A drone's battery slides in under a flat plate and needs an end stop that also holds the electrical plug. Take the plate's underside as zero height and the stop's face toward the battery as zero depth. The battery's socket nose, 22 x 9 mm, comes through 13.3 mm below the plate and may wander 0.6 mm any way.

The plug sits behind the face and has threaded M3 ears 17 mm either side of the middle. Foam on the face, reaching from 5.8 to 24 mm below the plate and 43 mm wide, pushes back on the battery with about 20 N. The battery's lid, 3 to 5.4 mm below the plate, hits the face if it is shoved too far. The plate has M3 nuts 13 mm either side of the middle, 9 mm behind the face. One per aircraft, 100 a year.

The job is two flat faces at a right angle, one on the plate and one toward the battery. Stock aluminium angle already is that. I saw 45 mm of 6063-T6 with 3 mm walls and mill the rest.

The upright leg is 25 mm deep, which backs the whole foam and gives the lid solid metal to hit. Its window is 23.2 x 10.2 mm, the nose plus 0.6 mm all round, which leaves room for a socket that sits off centre. The holes for the plug's ears are countersunk on the battery side, so the screw heads lie flush and the foam sticks down flat.

The other leg is 20 mm wide, points away from the battery and has two 3.4 mm holes for the plate's nuts. Even across the window, 20 N bends the upright to less than 10 MPa. The thickness serves the countersinks more than the load.

The part in FreeCAD (millimetres):

```python
"""Pack stop. A stock angle that takes the pack's push and carries the plug. It is fitted turned over: y = 0 faces the pack, z = 0 the lower plate"""

import FreeCAD as App
import Part
from FreeCAD import Vector

M3_CLEAR = 3.4
ARM = 20
ARM_Z = 239
PLATE = 1.2
LOWER_TOP = ARM_Z - ARM / 2
HUB_UNDER = LOWER_TOP - PLATE
SUNK_HEAD = 6.72
CONNECTOR_Z = 214.5
NOSE = (22, 9, 15)
CONNECTOR_SCREW_X = 17
FLOAT = 0.6
STOP_W, STOP_T, STOP_FLANGE, STOP_DROP, STOP_SCREWS, STOP_WINDOW = 45, 3, 20, 25, (13, 9), (NOSE[0] + 2 * FLOAT, NOSE[1] + 2 * FLOAT, 2.5)
SIDES = (-1, 1)

profile = [(0, 0), (STOP_FLANGE, 0), (STOP_FLANGE, STOP_T), (STOP_T, STOP_T), (STOP_T, STOP_DROP), (0, STOP_DROP), (0, 0)]
stop = Part.Face(Part.makePolygon([Vector(-STOP_W / 2, y, z) for y, z in profile])).extrude(Vector(STOP_W, 0, 0))

width, height, radius = STOP_WINDOW
window = Part.makeBox(width, STOP_T, height, Vector(-width / 2, 0, HUB_UNDER - CONNECTOR_Z - height / 2))
window = window.makeFillet(radius, [e for e in window.Edges if e.BoundBox.YLength > STOP_T / 2])
stop = stop.cut(window)

for side in SIDES:
    place = Vector(side * CONNECTOR_SCREW_X, 0, HUB_UNDER - CONNECTOR_Z)
    sink = SUNK_HEAD / 2 + 0.1
    stop = stop.cut(Part.makeCylinder(M3_CLEAR / 2, STOP_T, place, Vector(0, 1, 0)))
    stop = stop.cut(Part.makeCone(sink, 0, sink, place, Vector(0, 1, 0)))

for side in SIDES:
    stop = stop.cut(Part.makeCylinder(M3_CLEAR / 2, STOP_T, Vector(side * STOP_SCREWS[0], STOP_SCREWS[1], 0)))

result = stop.removeSplitter()
Part.show(result)
```
